Design the upright plate that carries the front of a robot's lid drive. Positions are (y, z) from the floor's centreline; the plate's rear face is at x 110.

- Pan below, z 15: M5 at x 94, y ±45, ±125.
- Deck above, z 163: M4 at x 94, y -10, -140; at x 57, y 133.
- Bearing housing (-70, 104): Ø38, three M4 on 46.
- Link axle (-102, 130): Ø10.
- Tie rods, M6: (-135, 144), (127, 138).
- Gearmotor in front (53, 120): four M5 on 70, into a 3 mm nut plate, 64 square, behind the sheet; its 37 mm pulley passes through. An M5 screw along y at x 123 shifts both 5 mm, by the nut plate's lug, 36 high at y 110.
- Boards in front, on pressed M3 standoffs 8 mm long, holes 75 × 55: (±105, 54); upright at (-15, 115).
- Belt guard, M4: (-25, 95), (50, 80), (-126, 100), (-126, 124).
- Three 25 mm cable holes, y 0 and ±36, z 55.

Loads along the plate: 700 N at the bearing, 550 N at the motor, whose belt runs at x 90. Make 1,000 yearly.

Nearly everything here is a hole at a fixed place, and the loads run along the plate. One laser-cut blank of 2 mm DC01 steel suits that. It is bent with 2 mm inside radii and zinc plated.

A foot and a top flange run the full 300 mm of width, both turned to the rear, and stiffen the web. They take pressed nuts for pan and deck. The deck screw at x 57 is out of reach of the 26 mm flange, so the top flange has a longer tab there.

The motor's holes are slots with 5 mm of travel, and its opening is 40 mm high, so the 37 mm pulley passes. A window lets the adjusting lug through. At the left edge a tab bends forward and holds the screw that draws this lug, so the belt's pull is set before the motor is clamped.

The axle's hole is reamed, because it places the axle.

The belt runs 21 mm behind the middle of the sheet, so it also tips the motor with 550 × 21 = 11,550 N mm. If the sheet at the two sides of the 64 mm nut plate took all of that, half each, it would bear 5,775 / (64 × 2² / 6) = 135 N/mm². DC01 can be counted on for 140, and the sheet above and below helps.

The right board sits at y -96, 9 mm nearer the middle than the brief has it. At y -105 its upper inner hole would have its centre 3.5 mm from the edge of the bearing housing's opening, and a pressed M3 standoff needs about 6 mm, or the edge bulges and the standoff holds badly. At y -96 that hole is at (-58.5, 81.5), which leaves 6.2 mm. The board itself stays as it is, but the designer of the boards and their cables is asked to take over its new place.

The model, in build123d:

```python
"""Front plate."""

import math
from build123d import *

SIDES = (1, -1)
UP = (Align.CENTER, Align.CENTER, Align.MIN)
DOWN = (Align.CENTER, Align.CENTER, Align.MAX)
PX = (1, 0, 0)
PY = (0, 1, 0)
PZ = (0, 0, 1)
NZ = (0, 0, -1)
CLEARANCE = {3: 3.4, 4: 4.5, 5: 5.5, 6: 6.6}  # ISO 273 holes by screw size
CLINCH_HOLE = {3: 4.2, 4: 5.4, 5: 6.4}
ARM_X = 57
WELL_Z = 163
WELL_SIDE_Y, WELL_X, WELL_YS = 133, 94, (-10, -140)
WELLS = [(k * ARM_X, WELL_SIDE_Y) for k in SIDES] + [(k * WELL_X, y) for k in SIDES for y in WELL_YS]
PAN_Z = 12
PAN_T = 3
FLOOR_Z = PAN_Z + PAN_T
MOTOR_PCD = 70
SHAFT, GUIDE_PIVOT = (-70, 104), (-102, 130)
GUIDE_PIN = (12, 156)
GUIDE_ANGLE = math.degrees(math.atan2(GUIDE_PIN[1] - GUIDE_PIVOT[1], GUIDE_PIN[0] - GUIDE_PIVOT[0]))
GUIDE_SWING = 117.7
GUIDE_WAIST = 12
SHEET_T, SHEET_CORNER = 2, 4
FOLD = 2 * SHEET_T  # every bend has an inside radius of one thickness
WEB_Z = (FLOOR_Z + FOLD, WELL_Z - FOLD)
FRONT_PLATE_X = 110
FRONT_PLATE_HALF, FRONT_FOOT_YS, FLANGE_L = 150, (-125, -45, 45, 125), 26
REAR_FOOT_X = -52
REAR_FOOT_YS = (-97, -42, 42, 76)
TAB_W, TAB_PAST = 30, 11
GROMMET_HOLE, GROMMET_YS, GROMMET_Z = 25, (-36, 0, 36), 55
HOUSING_D = 38
HOUSING_PCD = 46
AXLE_PILOT_D = 10
BUFFER_D = 20
BUFFER_REACH = 32
GUIDE_RAISED = GUIDE_ANGLE + GUIDE_SWING
TIES = [tuple(Vector(GUIDE_PIVOT) + Vector(BUFFER_REACH, (GUIDE_WAIST + BUFFER_D) / 2).rotate(Axis.Z, GUIDE_RAISED))[:2], (127, 138)]
BELT_CENTRES = 124
BELT_ANGLE = 7.5
LID_MOTOR = (SHAFT[0] + BELT_CENTRES * math.cos(math.radians(BELT_ANGLE)), SHAFT[1] + BELT_CENTRES * math.sin(math.radians(BELT_ANGLE)))
LID_MOTOR_SLIDE = 5
LID_MOTOR_PASS = 40
NUT_PLATE_T = 3
LUG_W = 36
LUG_Y = 110
JACK_X, JACK_TAB_W, JACK_PAST = 123, 56, 8
GUARD_END_SCREWS = [(-126, 100), (-126, 124)]
GUARD_POSTS = [(-25, 95), (50, 80)]
BULKHEAD_FOOT_X = -143
BULKHEAD_FOOT_YS = (94, 130)
CASTOR_X = 172
BRIDGE_SCREWS = [(i * 12, j * 59) for i in SIDES for j in SIDES]
STANDOFF_L = 8
DRIVER_HOLES = [(i * 37.5, j * 27.5) for i in SIDES for j in SIDES]
DRIVER_AT = [(105, 54), (-96, 54)]  # left, right; the right one is further in, so that its standoffs keep 6 from the bearing housing's opening
LID_DRIVER_AT = (-15, 115)


def on(origin, z_dir=PZ, x_dir=None):
    """A place whose z points along z_dir."""
    return Location(Plane(origin, x_dir or (PY if abs(Vector(z_dir).X) > 0.9 else PX), z_dir))


def square(pcd):
    """Four places on a circle."""
    return [(i * pcd / math.sqrt(8), j * pcd / math.sqrt(8)) for i in SIDES for j in SIDES]


DRIVER_PLACES = [on((FRONT_PLATE_X + STANDOFF_L, *at), PX) for at in DRIVER_AT] + [on((FRONT_PLATE_X + STANDOFF_L, *LID_DRIVER_AT), PX, PZ)]
DRIVER_POSTS = [place * Pos(hole) for place in DRIVER_PLACES for hole in DRIVER_HOLES]
JACK_PLACE = on((JACK_X, FRONT_PLATE_HALF + FOLD, LID_MOTOR[1]), PY)
HOUSING_SCREWS = [(HOUSING_PCD / 2 * math.sin(math.radians(a)), HOUSING_PCD / 2 * math.cos(math.radians(a))) for a in (0, 120, 240)]
MOTOR_SCREWS = square(MOTOR_PCD)
BRIDGE_FEET = [(k * CASTOR_X + x, y) for k in SIDES for x, y in BRIDGE_SCREWS]
FEET = [(WELL_X, y) for y in FRONT_FOOT_YS] + [(REAR_FOOT_X, y) for y in REAR_FOOT_YS] + [(BULKHEAD_FOOT_X, k * y) for k in SIDES for y in BULKHEAD_FOOT_YS] + BRIDGE_FEET


def flange(root, out, up, width, leg, corner=0, t=SHEET_T):
    """A square bend and its leg. root: the middle of the web's edge, on the face inside the bend; out: the way the web runs; up: the way the leg runs."""
    plane = Plane(root, out, Vector(out).cross(Vector(up)))
    with BuildPart() as bent:
        with BuildSketch(plane):
            with Locations((0, t)):
                Circle(2 * t)
                Circle(t, mode=Mode.SUBTRACT)
                Rectangle(2 * t, 2 * t, align=(Align.MIN, Align.MAX), mode=Mode.INTERSECT)
            with Locations((t, t)):
                Rectangle(t, leg, align=(Align.MIN, Align.MIN))
        extrude(amount=width / 2, both=True)
        if corner:
            fillet(bent.edges().filter_by(Axis(root, out)).group_by(Axis(root, up))[-1], corner)
    return bent.part


def foot(x, way, ys, reach=FLANGE_L):
    """A flange on the pan, bent from the web's face at x toward way."""
    return flange((x, sum(ys) / 2, WEB_Z[0]), NZ, (way, 0, 0), abs(ys[1] - ys[0]), reach - FOLD, SHEET_CORNER)


def shelf(x, way, ys, reach=FLANGE_L):
    """A flange under the deck, bent from the web's face at x toward way."""
    return flange((x, sum(ys) / 2, WEB_Z[1]), PZ, (way, 0, 0), abs(ys[1] - ys[0]), reach - FOLD, SHEET_CORNER)


def lift_holes(axle_d, posts):
    """The holes, in (y, z), for the bearing housing, the link axle, the tie rods, and the boards' standoffs."""
    with BuildSketch() as holes:
        with Locations(SHAFT):
            Circle(HOUSING_D / 2 + 0.1)
            with Locations(*HOUSING_SCREWS):
                Circle(CLEARANCE[4] / 2)
        with Locations(GUIDE_PIVOT):
            Circle(axle_d / 2)
        with Locations(*TIES):
            Circle(CLEARANCE[6] / 2)
        with Locations(*[(post.position.Y, post.position.Z) for post in posts]):
            Circle(CLINCH_HOLE[3] / 2)
    return holes.sketch


def clinch_holes(feet, wells):
    with BuildPart() as holes:
        with Locations(*[(x, y, FLOOR_Z) for x, y in feet]):
            Cylinder(CLINCH_HOLE[5] / 2, SHEET_T, align=UP)
        with Locations(*[(x, y, WELL_Z) for x, y in wells]):
            Cylinder(CLINCH_HOLE[4] / 2, SHEET_T, align=DOWN)
    return holes.part


span = (-FRONT_PLATE_HALF, FRONT_PLATE_HALF)
tab = (WELL_SIDE_Y - TAB_W / 2, FRONT_PLATE_HALF)
flanges = [foot(FRONT_PLATE_X, -1, span), shelf(FRONT_PLATE_X, -1, span), shelf(FRONT_PLATE_X, -1, tab, FRONT_PLATE_X + SHEET_T - ARM_X + TAB_PAST)]
jack_tab = flange((FRONT_PLATE_X + SHEET_T, FRONT_PLATE_HALF, LID_MOTOR[1]), PY, PX, JACK_TAB_W, JACK_X + JACK_PAST - FRONT_PLATE_X - FOLD, SHEET_CORNER)
holes, nuts = lift_holes(AXLE_PILOT_D, DRIVER_POSTS), clinch_holes(FEET[:4], [well for well in WELLS if well[0] > 0])
with BuildPart() as plate:
    with BuildSketch(Plane.YZ.offset(FRONT_PLATE_X)):
        with Locations((0, sum(WEB_Z) / 2)):
            Rectangle(2 * FRONT_PLATE_HALF, WEB_Z[1] - WEB_Z[0])
        add(holes, mode=Mode.SUBTRACT)
        with Locations(LID_MOTOR):  # slots, to tension the belt
            SlotCenterToCenter(LID_MOTOR_SLIDE, LID_MOTOR_PASS, mode=Mode.SUBTRACT)
            with Locations(*MOTOR_SCREWS):
                SlotCenterToCenter(LID_MOTOR_SLIDE, CLEARANCE[5], mode=Mode.SUBTRACT)
        with Locations((LUG_Y, LID_MOTOR[1])):  # for the nut plate's lug, with its nut
            RectangleRounded(3 * NUT_PLATE_T + LID_MOTOR_SLIDE, LUG_W + 2, 1, mode=Mode.SUBTRACT)
        with Locations(*[(y, GROMMET_Z) for y in GROMMET_YS]):
            Circle(GROMMET_HOLE / 2, mode=Mode.SUBTRACT)
        with Locations(*GUARD_POSTS, *GUARD_END_SCREWS):
            Circle(CLEARANCE[4] / 2, mode=Mode.SUBTRACT)
    extrude(amount=SHEET_T)
    add([*flanges, jack_tab])
    add(nuts, mode=Mode.SUBTRACT)
    with Locations(JACK_PLACE):
        Hole(CLEARANCE[5] / 2, SHEET_T)

result = plate.part
```
